Four loose 2.2 mm wires run through the middle of a robot drive whose shaft spins at 3000 rpm, and this part keeps them off it while bringing the slow output's angle to the encoder at the rear. Measured from its front end, it is fixed in a 20.06 mm seat in the output hub from 0 to 5 mm, runs in a ball bearing of 20 mm bore from 85.5 to 89.5 mm, and carries a magnetic ring of 19.5 mm bore and 4 mm width centred at 129.6 mm; a circuit board at 132.5 mm limits its length. The hub's own hole is 17 mm, a rubber grommet lines it and the tube's first 5 mm down to 15.6 mm, a plug of 5.2 x 10.2 mm must pass with the wires, and the load is only the bearing's friction. We need 2,000 a year.

With almost no load, the size follows from what passes inside and what fits outside. I turn it from 6061-T6 and grind the outside. The 17 mm bore continues the hub's hole without a step, so the one grommet lines both. The plug is 11.5 mm across its corners and passes the grommet's 15.6 mm. The bore leaves a 1.5 mm wall.

The outside is 19.986 mm, so it slides into the bearing by hand at assembly and has room for adhesive in the hub's seat. Past the bearing, from 90.5 mm, it steps down to 19.48 mm. This thinner neck finds its way through the bearing without scraping, and the magnetic ring slides on it until its gap is set.

At 131.2 mm long, the tube ends 1.3 mm short of the board. Small chamfers round the outside of both ends lead it in. The loose wires are drawn past the bore's rear edge, and a sharp one would cut into their insulation, so it has a 0.3 mm chamfer too.

CAD program (CadQuery, mm):

```python
"""Arm guard tube. Its front end is at z = -69 and its rear end at z = 62.2, so a place measured from the front end is z + 69."""

import cadquery as cq

JOURNAL_GRIP = 0.007  # a side, by which the tube is smaller than its bearing's bore
CLOSE = 0.01  # a side, where an encoder's part is centred
HUB_WEB = 6
GUARD_WALL = 1.5
BELL_TOP = 10
BEARING_WIDTH = 7
BEARING_LIP = 1.5
BEARING_BOSS = 2.5
STEADY_WIDTH = 4
ROTOR_OVER = 1
BRAKE_HEIGHT = 15.5
BOARD_T = 1.6
READER_HEIGHT = 5
READ_GAP = 0.5
CODE_RING = 4
CODE_OVER = 0.4

mouth = 64
case_depth = 27.5  # size 25 strain wave unit
output_height, guard_r = 21, 10
output_proud = 0
stack, winding = 26, 5  # 76 x 26 motor
wave_height = 2  # 4 high when free

# the stations along the joint's axis that follow from its sizes
output_z = -mouth - output_proud
seat = output_z + output_height
rear = seat + case_depth
stack_low = rear + BELL_TOP + ROTOR_OVER
stack_top = stack_low + stack
steady_z = stack_top - STEADY_WIDTH - 1
bearing_z = stack_top + winding + 1.5
boss_top = bearing_z + BEARING_WIDTH + wave_height + BEARING_LIP
brake_z = boss_top - BEARING_BOSS
brake_top = brake_z + BRAKE_HEIGHT
reader_z = brake_top + READER_HEIGHT
guard_top = reader_z + BOARD_T + READ_GAP + CODE_RING - CODE_OVER
guard_low = output_z - HUB_WEB + 1
neck_r = guard_r - 0.25


def turned(points):
    """A body of revolution about z from its half section of (radius, height)."""
    return cq.Workplane("XZ").polyline(points).close().revolve(360, (0, 0), (0, 1))


def guard_outline():
    """It slides in the ball bearing inside the rotor shaft (g5); its thinner neck finds the way in and carries the output's code ring."""
    r, neck, bore, step = guard_r - JOURNAL_GRIP, neck_r - CLOSE, guard_r - GUARD_WALL, steady_z + STEADY_WIDTH + 1
    return [(bore, guard_low), (r - 0.3, guard_low), (r, guard_low + 0.3), (r, step), (neck, step + 1), (neck, guard_top - 0.3), (neck - 0.3, guard_top),
            (bore + 0.3, guard_top), (bore, guard_top - 0.3)]  # the loose wires are drawn past this edge


result = turned(guard_outline())
```
